We need the member that closes each slanting side of the front deck on a walk-behind road machine. Datum: x forward from the front face of the rear posts, y from the centreline, z from the underside of the deck plate.

At the rear it meets the flat plane x = 0, formed by a post (y = 645 to 695) and a cross tube beside it, both 50 mm wide and weldable structural steel. At the front it meets a 50 x 50 mm cross member whose centreline lies at x = 325 and ends at y = 297, cut there at 21°. The deck's edge runs at 48° to x, and the 4 mm deck plate rests on top.

The steered wheel's load, doubled for a pothole and shared by four members, puts 1 kN vertically on the front end. It works outdoors on wet roads. Forty a year, both hands together.

The part is a strut and a short cantilever, and it has to finish flush with 50 mm neighbours. A 50 x 50 x 3 square tube in S355 does both. With 1 kN at the end of its 486 mm centreline, the moment is 486 N·m, and a section modulus of 7.8 cm³ gives 62 MPa.

It is sawn from stock, with no holes. The rear end is cut at 48°, so its face lies flat on the post and the cross tube. The front end is cut at 21°, half of the 42° turn into the cross member, so the two profiles meet edge to edge. The long side measures 523 mm and the short side 448 mm.

The section is symmetrical. Turned over, the same piece fits the other side, so there is one drawing, and the same two saw settings, 48° and 21°, serve both sides.

The model, in CadQuery:

```python
"""Deck edge. Its origin is in the middle of the tube, and x runs along the tube from the rear end to the front. From the brief's datum, that middle lies at x = 162.5, y = 477, z = -25, and the program's z points down there."""

import math
import cadquery as cq


def cos(degrees): return math.cos(math.radians(degrees))


def tan(degrees): return math.tan(math.radians(degrees))


TUBE_R = 4
CHASSIS_TUBE = (50, 50, 3)
BOX = CHASSIS_TUBE[0]
LEG_X = 725
LEG_FRONT = LEG_X + BOX / 2
DECK_FRONT, DECK_ANGLE = 1100, 48
DECK_MITRE = (90 - DECK_ANGLE) / 2


def tube(section, length, mitres=(0, 0), r=TUBE_R):
    """Box section along x about the origin, its width along y; the ends are mitred about z."""
    w, h, wall = section
    reach = length + 2 * w
    outer = cq.Workplane("XY").box(reach, w, h).edges("|X").fillet(r)
    bore = cq.Workplane("XY").box(reach, w - 2 * wall, h - 2 * wall)
    if r > wall:
        bore = bore.edges("|X").fillet(r - wall)
    corners = [
        (end * length / 2 + side * 0.55 * w * tan(mitres[end > 0]), side * 0.55 * w)
        for end, side in ((-1, -1), (1, -1), (1, 1), (-1, 1))
    ]
    mitred = cq.Workplane("XY").polyline(corners).close().extrude(h, both=True)
    return outer.cut(bore).intersect(mitred)


def make_deck_edge():
    return tube(CHASSIS_TUBE, (DECK_FRONT - BOX / 2 - LEG_FRONT) / cos(DECK_ANGLE), (DECK_ANGLE, -DECK_MITRE))


result = make_deck_edge()
```
